An arm of a folding drone needs a root piece that swings between two cheeks 34 mm apart and lets two 6 mm cables and one of 3.5 mm bend through the hinge. With the arm open, x along it from the fold axis and z up, two 10 mm stub pins enter from the sides to within 11 mm of the middle, in flanged bushes of 12 mm outside diameter with 1 mm flanges; the arm's tube, 38.1 mm outside and 31.75 mm inside, starts at x = 31 with a 4 mm dowel 16 mm in. The fixed half holds an M5 stop screw, whose tip is at x = -16.6, z = 25.7 and points outward and 4° down, and a 6 mm lock pin that reaches past the middle at x = -10.3, z = 24.5. Rotors at x = 369.5 lift with up to 137 N; 240 pieces a year work outdoors.

The cables decide the shape. The middle is a pocket 21 mm wide, open below and behind, so they can bend as the arm drops. Side walls of 5.4 mm are left for the bushes, and the body is 31.8 mm wide, so that with both flanges it runs in the 34 mm gap.

Lift turns the arm against the stop with 51 N·m, or 2.1 kN. An 8 mm wide horn takes it in compression. Beside the lock's hole about 60 mm² remain, at 35 MPa on average. The hole is reamed in one set-up with the pivot's bore.

A 42 mm collar backs the tube's end, and a 31.4 mm spigot, 32 mm long, is glued into it. The spigot is bored to 25.4 mm and sees 46 N·m on 1,738 mm³, or 27 MPa. Milled 7075 suits the thin walls, and anodising suits the weather.

The model, in OpenSCAD:

```openscad
// Fold knuckle.

$fn = 96;
eps = 0.01;

LEAD_IN = 0.6;
DIHEDRAL = 4;
FORK_FACE = -19;
LOCK_AT = [-12, 23.75];
LOCK_EAR_R = 5.75;
SPIGOT_L = 32;
GLUE_GAP = 0.35;
ARM_BORE = 18;
DOWEL_D = 4;
DOWEL_IN = 16;
KNUCKLE_HOLLOW = [25.4, 38];  // diameter, depth
KNUCKLE_W = 31.8;
KNUCKLE_R = 14;
KNUCKLE_GAP = 21;
KNUCKLE_ROOF = 9.5;
HORN_W = 8;
CREST_W = 22;
RING_D = 42;
RING_X = [20, 31];
KNUCKLE_WEB = 16;
KNUCKLE_CORNER_R = 5;
BUSH_D = 12;
LOCK_D = 6;
STOP_OUT = 0.6;
TUBE_BORE = 31.75;
TUBE_SPIGOT_D = TUBE_BORE - GLUE_GAP;
ROOT_R = 3.3;

ring0 = RING_X[0];
ring1 = RING_X[1];
r = KNUCKLE_R;
top = LOCK_AT[1] + LOCK_EAR_R - 0.5;
spigot_end = ring1 + SPIGOT_L;

function polar(r, angle, across = 0) =
    [r * cos(angle) - across * sin(angle), r * sin(angle) + across * cos(angle)];

// A point of the fork in the open arm's coordinates.
function in_arm(x, z) = polar(x, -DIHEDRAL, z);

function unit(v) = v / norm(v);

// The arc that rounds corner b, on the way from a to c.
function corner(a, b, c, r) =
    let (
        u = unit(a - b),
        v = unit(c - b),
        half = acos(u * v) / 2,
        centre = b + unit(u + v) * r / sin(half),
        start = b + u * r / tan(half) - centre,
        from = atan2(start[1], start[0]),
        sweep = sign(cross(-u, v)) * (180 - 2 * half),
        steps = ceil(abs(sweep) * $fn / 360)
    )
    [for (i = [0 : steps]) centre + polar(r, from + sweep * i / steps)];

// An XZ profile, with its inner corners filleted, that ends at the ring.
module rib(width) {
    rotate([90, 0, 0])
        linear_extrude(width, center = true)
            intersection() {
                offset(r = -ROOT_R) offset(delta = ROOT_R) {
                    circle(r);
                    children();
                }
                translate([-40, -40]) square([40 + ring0, 80]);
            }
}

module web_profile() {
    translate([0, -r]) square([ring1, 2 * r]);
    translate([ring0, -24]) square([ring1 - ring0, 48]);
}

module crest_profile() {
    hull() {
        translate([1, 0]) square([11, 1]);
        translate([6.5, 19.5]) circle(5.5);
    }
    translate([1, 0]) square([15, r]);
}

module horn_profile() {
    tip = in_arm(FORK_FACE + STOP_OUT, 18.5);
    crown = in_arm(FORK_FACE + STOP_OUT, top);
    bend = in_arm(-7, top);
    foot = [ring0, RING_D / 2];
    beyond = foot + (foot - bend) * 0.2;  // the rib is trimmed at the ring
    polygon([
        tip,  // thrust presses its tip on the stop screw
        each corner(tip, crown, bend, 1),
        each corner(crown, bend, foot, 8),
        beyond,
        [beyond[0], 0],
        [0, 0],
        [-2, 12]
    ]);
}

// Along x, with a lead-in.
module ring_and_spigot() {
    rotate([0, 90, 0])
        rotate_extrude()
            polygon([
                [0, ring0],
                [RING_D / 2, ring0],
                [RING_D / 2, ring1],
                [TUBE_SPIGOT_D / 2, ring1],
                [TUBE_SPIGOT_D / 2, spigot_end - LEAD_IN],
                [TUBE_SPIGOT_D / 2 - LEAD_IN, spigot_end],
                [0, spigot_end]
            ]);
}

// A cylinder along x.
module rod_x(d, x0, x1) {
    translate([x0, 0, 0]) rotate([0, 90, 0]) cylinder(d = d, h = x1 - x0);
}

// A hole across the fold, through that width.
module cross_hole(d, width, at = [0, 0]) {
    translate([at[0], 0, at[1]])
        rotate([90, 0, 0])
            cylinder(d = d, h = width + 2 * eps, center = true);
}

module cable_slot() {
    translate([-30, -KNUCKLE_GAP / 2, -30])
        linear_extrude(30 + KNUCKLE_ROOF)
            offset(r = KNUCKLE_CORNER_R) offset(delta = -KNUCKLE_CORNER_R)
                square([30 + KNUCKLE_WEB, KNUCKLE_GAP]);
}

difference() {
    union() {
        rib(KNUCKLE_W) web_profile();
        rib(CREST_W) crest_profile();
        rib(HORN_W) horn_profile();
        ring_and_spigot();
    }
    cable_slot();  // the cables bend here
    rod_x(ARM_BORE, KNUCKLE_WEB - KNUCKLE_CORNER_R, spigot_end + eps);
    rod_x(KNUCKLE_HOLLOW[0], spigot_end - KNUCKLE_HOLLOW[1], spigot_end + eps);
    cross_hole(BUSH_D, KNUCKLE_W);
    cross_hole(LOCK_D, HORN_W, in_arm(LOCK_AT[0], LOCK_AT[1]));
    // a dowel enters the spigot from above
    translate([ring1 + DOWEL_IN, 0, TUBE_SPIGOT_D / 2 - 9])
        cylinder(d = DOWEL_D, h = 9 + eps);
}
```
